- Presses a thin heating element evenly against the flat underside of a metal chamber.
- Stack between chamber and plate: element 114 x 62 x 1.5 mm, then a felt mat 106 x 62 x 4 mm.
- Four M3 screws with spacers, 5 mm long and 6 mm across, at (±57, ±22) mm from the element's centre. The spacers set the gap, so the mat is squeezed by 0.5 mm.
- The mat pushes back with about 65 N, spread evenly (10 kPa assumed).
- The chamber's flange above is 124 mm wide.
- Below the mat there are 5 mm of height for the plate.
- About 140 °C at the element.
- 3,000 a year, one per heater.

The mat only works if the plate stays flat between screws that are 114 mm apart. An element that lifts off in the middle overheats there.

I use flat galvanised steel, 2.5 mm thick, laser cut. As a beam 62 mm wide under 65 N, it bows 5 × 65 × 114³ / (384 × 205,000 × 80.7) = 0.08 mm. That is small against the mat's 0.5 mm squeeze. At 1.2 mm the same load would bow it about 0.7 mm, more than the whole squeeze, so much of the pressure in the middle would be lost. The 2.5 mm plate takes half of the 5 mm available.

Folded edges would stiffen thinner sheet, but they add a bending step for nothing that thickness doesn't give. The outline is 124 × 62 mm with 3 mm corners, which puts 5 mm of metal outside each hole's centre. The holes are 3.4 mm, the medium clearance for M3.

CAD program (FreeCAD, mm):

```python
"""Clamp plate."""

import FreeCAD as App
import Part
from FreeCAD import Vector

FLANGE_W = 124
HEATER_W = 114
HEATER_L = 62
CLAMP_T = 2.5
HEATER_SCREWS = [(x * HEATER_W / 2, y) for x in (-1, 1) for y in (-22, 22)]

plate = Part.makeBox(FLANGE_W, HEATER_L, CLAMP_T, Vector(-FLANGE_W / 2, -HEATER_L / 2, 0))
corners = [
    e for e in plate.Edges
    if abs(e.Vertexes[0].X - e.Vertexes[1].X) < 1e-6
    and abs(e.Vertexes[0].Y - e.Vertexes[1].Y) < 1e-6
]
plate = plate.makeFillet(3, corners)

holes = [Part.makeCylinder(1.7, CLAMP_T + 2, Vector(x, y, -1)) for x, y in HEATER_SCREWS]
plate = plate.cut(holes)

result = plate
Part.show(result)
```
